- Output half of a gripper's overload clutch: a spring pushes it round, and it turns a pinion.
- Datum: its working face, z = 0, which lies on the motor-side plate.
- Turns on a 3.95 mm sleeve that is clamped to the motor-side plate.
- Spring: 5 mm across, on an 11 mm radius. It fills 310 degrees, lies already in the motor-side plate and stands 2.3 mm proud. This plate is lowered over it blind.
- Spring force: 13 to 22 N on either end, so up to 0.24 N m.
- Pinion: its shoulder rests at z = 3.5. Its key is 8 mm round with flats 6 mm apart, and reaches 2.4 mm down.
- A 5 x 2 mm magnet, centred between the spring's ends, attracts one in the other plate.
- A screw head stands 16.3 mm from the axis.
- 2,000 a year, greased.

This plate has to find the ends of a squeezed spring that nobody can see during assembly. So its channel spans 312 degrees, which gives 0.2 mm to spare at each end, and both ends have sloped lead-ins. The price is that much free play in the drive.

I turn the disc from 6061-T6, mill the pockets and nickel-plate it. It is 3.5 mm thick, up to the pinion's shoulder, and 31 mm across, which passes the screw head by 0.8 mm.

The channel is 2.7 mm deep and 5.4 mm wide, so it clears the 2.3 mm of spring that stands proud. Its end walls are square, with relieved corners.

On the back, a slot 6.05 mm wide takes the pinion's flats. It is 11 mm long, so only the flats touch, and 2.5 mm deep, so the key doesn't bottom. A floor of 1 mm remains under it, with the 4 mm bore that runs on the sleeve.

CAD program (build123d, mm):

```python
"""Clutch driven plate."""

from functools import cache
from build123d import *

RUNNING_PLAY = 0.05
END_PLAY = 0.2
LEAD_IN = 0.3
PIVOT_D = 4
CLUTCH_D = 31
CLUTCH_T = 3.5
SPRING_R = 11
DRIVEN_ARC = 312
CHANNEL_W, CHANNEL_DEPTH, CHANNEL_RELIEF_D = 5.4, 2.7, 1.6  # deep enough to clear the 2.3 mm of spring that stands proud of the motor-side plate
MAGNET_D, MAGNET_T, MAGNET_PLAY = 5, 2, 0.1  # between the channel's ends
KEY_AF = 6
KEY_L = 2.4
KEY_SLOT_L = 11


def channel_ends(arc):
    """A place at each end of the ring channel, half a relief short of its end wall, with X along that wall."""
    return [Rot(0, 0, 90 + way * arc / 2) * Pos(SPRING_R, -way * CHANNEL_RELIEF_D / 2) for way in (-1, 1)]


@cache
def spring_channel(arc):
    """Square ends for the spring; the corners are relieved sideways."""
    with BuildSketch() as channel:
        with BuildLine():
            inner, outer = [CenterArc((0, 0), SPRING_R + way * CHANNEL_W / 2, 90 - arc / 2, arc) for way in (-1, 1)]
            for end in (0, 1):
                Line(inner @ end, outer @ end)
        make_face()
        with Locations(*channel_ends(arc)), GridLocations(CHANNEL_W, 0, 2, 1):
            Circle(CHANNEL_RELIEF_D / 2)
    return channel.sketch


def make_clutch_disc(face, way, arc):
    """A clutch plate whose working face lies at the height face, with its body above (1) or below (-1)."""
    with BuildPart() as plate:
        with BuildSketch(Plane.XY.offset(face)):
            Circle(CLUTCH_D / 2)
        extrude(amount=way * CLUTCH_T)
        chamfer(plate.edges().filter_by(GeomType.CIRCLE), LEAD_IN)
        with BuildSketch(Plane.XY.offset(face)):
            add(spring_channel(arc))
        extrude(amount=way * CHANNEL_DEPTH, mode=Mode.SUBTRACT)
        with BuildSketch(Plane.XY.offset(face)):
            with Locations((0, -SPRING_R)):
                Circle((MAGNET_D + MAGNET_PLAY) / 2)
        extrude(amount=way * (MAGNET_T + MAGNET_PLAY), mode=Mode.SUBTRACT)
    return plate.part


disc = make_clutch_disc(0, 1, DRIVEN_ARC)
with BuildPart() as plate:
    add(disc)
    with BuildSketch():  # lead-ins for the spring's ends
        with Locations(*channel_ends(DRIVEN_ARC)):
            SlotCenterToCenter(CHANNEL_W, CHANNEL_RELIEF_D + 2 * LEAD_IN)
    extrude(amount=2 * LEAD_IN, taper=45, mode=Mode.SUBTRACT)
    with BuildSketch(Plane.XY.offset(CLUTCH_T)):
        SlotOverall(KEY_SLOT_L, KEY_AF + RUNNING_PLAY)
    extrude(amount=-KEY_L - END_PLAY / 2, mode=Mode.SUBTRACT)
    Hole(PIVOT_D / 2)

result = plate.part
```
